- Feeds three 5/3 valves from one air supply, gathers their exhaust and leads their outlets to tubes. It stands on an upright panel.
- Each valve stack is 20 mm wide and 56 mm high. From its middle, the 3 mm ports are: exhaust, supply, exhaust at −16, 0 and +16 mm in height; the two outlets at +8 and −8 mm, 6.5 mm to opposite sides. Its M3 screws stand at ±23.5 mm in height.
- Six outlet tubes leave upward, by M5 fittings with hexagons 10 mm across flats.
- The supply comes in at the rear end, where two silencers also sit. These fittings and a pressure switch on the underside have M7 × 1 threads, 6 mm long. The switch reads the supply.
- Dry air at 0.5 MPa, 0.7 MPa at most.
- Clean room, 15 to 30 °C.
- 300 a year.

One block replaces a web of tees. It is milled from 6061 and drilled, 95 × 56 × 21 mm.

Three 6 mm galleries run the whole length behind the valves' exhaust and supply ports. Each has four times the area of a 3 mm port. They are threaded at both ends: plugs close the front, supply and silencers take the rear.

The galleries lie 6 mm below the valve face, the outlet bores 13.5 mm, so the outlets pass behind them with 2.4 mm of metal between. Valves at 26 mm pitch put all six outlets 13 mm apart, enough for hexagons 11.5 mm over their corners.

The last valve's supply port is drilled on past its gallery and meets the pressure switch's bore. The thinnest wall, 1.4 mm, lies beside that bore: 0.7 × 6 / (2 × 1.4) = 1.5 MPa.

Four M4 screws hold the block at its corners, outside the valves.

The model, in FreeCAD:

```python
"""Valve manifold."""

import math
import FreeCAD as App
import Part
from FreeCAD import Vector

UP, DOWN, FRONT, REAR, LEFT = (Vector(*v) for v in ((0, 0, 1), (0, 0, -1), (0, -1, 0), (0, 1, 0), (-1, 0, 0)))
PITCH = {2.5: 0.45, 3: 0.5, 4: 0.7, 5: 0.8, 6: 1, 8: 1.25, 12: 1.75}
CLEAR = {2.5: 2.9, 3: 3.4, 4: 4.5, 5: 5.5, 6: 6.6, 8: 9}


def both(half, middle=0):
    return (middle - half, middle + half)


def row(pitch, count, middle=0):
    return tuple(middle + pitch * (k - (count - 1) / 2) for k in range(count))


def spots(x, y, z):
    """Every point that these coordinates give; each is one number or several."""
    xs, ys, zs = [v if isinstance(v, tuple) else (v,) for v in (x, y, z)]
    return [Vector(a, b, c) for a in xs for b in ys for c in zs]


def bore(shape, points, way, d, depth):
    """Holes into a face that looks along way."""
    return shape.cut([Part.makeCylinder(d / 2, depth, p, way * -1) for p in points])


def blind_thread(shape, points, way, m, depth):
    """Tapped holes, drilled three pitches deeper than their thread."""
    shape = bore(shape, points, way, m, depth)
    return bore(shape, points, way, round(m - PITCH[m], 1), depth + 3 * PITCH[m])


PORT_M = 5
MANIFOLD_T = 21
MANIFOLD_L = 95
MANIFOLD_H = 56
VALVE_PITCH = 26
VALVE_T = 20
VALVE_BOLTS = both(23.5)
THROTTLE_T = 10
WAY_D = 3
VALVE_SPOTS = spots(-MANIFOLD_T, row(VALVE_PITCH, 3), 0)  # middles of the valve stacks, on the valve face
SANDWICH_T = 15  # the plate next to the block in each valve stack
GALLERY_X, GALLERY_Z, OUTLET_X = -15, row(16, 3), -7.5  # exhaust, supply, exhaust; the outlets pass behind them
GALLERY_M, GALLERY_PITCH, GALLERY_THREAD = 7, 1, 6
GALLERY_D = GALLERY_M - GALLERY_PITCH
GALLERY_ENDS = [spots(GALLERY_X, y, GALLERY_Z) for y in both(MANIFOLD_L / 2)]
GALLERY_WAYS, CYLINDER_WAYS = spots(0, 0, GALLERY_Z), [Vector(0, s * VALVE_PITCH / 4, s * GALLERY_Z[0] / 2) for s in (-1, 1)]  # the five ports of a valve
MANIFOLD_OUTLETS = [Vector(OUTLET_X, at.y + way.y, MANIFOLD_H / 2) for at in VALVE_SPOTS for way in CYLINDER_WAYS]
GAUGE_PORT = Vector(OUTLET_X, VALVE_SPOTS[-1].y, -MANIFOLD_H / 2)
MANIFOLD_SCREW_M = 4
MANIFOLD_SCREWS = spots(-MANIFOLD_T, both(41), VALVE_BOLTS)
VALVE_SCREW_M, VALVE_SCREW_LENGTH = 3, 50
VALVE_SCREWS = spots(0, 0, VALVE_BOLTS)
VALVE_GRIP = SANDWICH_T + THROTTLE_T + VALVE_T
VALVE_THREAD = math.ceil(2 * (VALVE_SCREW_LENGTH - VALVE_GRIP + 1.5 * PITCH[VALVE_SCREW_M])) / 2

core = PORT_M - PITCH[PORT_M]
manifold = Part.makeBox(MANIFOLD_T, MANIFOLD_L, MANIFOLD_H, Vector(-MANIFOLD_T, -MANIFOLD_L / 2, -MANIFOLD_H / 2))
manifold = bore(manifold, GALLERY_ENDS[0], FRONT, GALLERY_D, MANIFOLD_L)
for ends, way in zip(GALLERY_ENDS, (FRONT, REAR)):
    manifold = bore(manifold, ends, way, GALLERY_M, 2 * GALLERY_THREAD)
manifold = bore(manifold, [GAUGE_PORT], DOWN, GALLERY_M, GALLERY_THREAD + 2)
manifold = bore(manifold, [GAUGE_PORT], DOWN, GALLERY_D, (MANIFOLD_H + GALLERY_D) / 2)
# the last valve's supply port goes on past its gallery into the pressure switch's bore
manifold = bore(manifold, [Vector(GALLERY_X, VALVE_SPOTS[-1].y, 0)], LEFT, WAY_D, OUTLET_X - GALLERY_X)
manifold = bore(manifold, MANIFOLD_OUTLETS, UP, PORT_M, PORT_M)
for at in VALVE_SPOTS:
    manifold = bore(manifold, [at + way for way in GALLERY_WAYS], LEFT, WAY_D, MANIFOLD_T + GALLERY_X)
    manifold = bore(manifold, [at + way for way in CYLINDER_WAYS], LEFT, WAY_D, MANIFOLD_T + OUTLET_X)
    for way in CYLINDER_WAYS:
        manifold = bore(manifold, spots(OUTLET_X, at.y + way.y, MANIFOLD_H / 2), UP, core, (MANIFOLD_H + core) / 2 - way.z)
    manifold = blind_thread(manifold, [at + p for p in VALVE_SCREWS], LEFT, VALVE_SCREW_M, VALVE_THREAD)
manifold = bore(manifold, MANIFOLD_SCREWS, LEFT, CLEAR[MANIFOLD_SCREW_M], MANIFOLD_T)

result = manifold.removeSplitter()
Part.show(result)
```
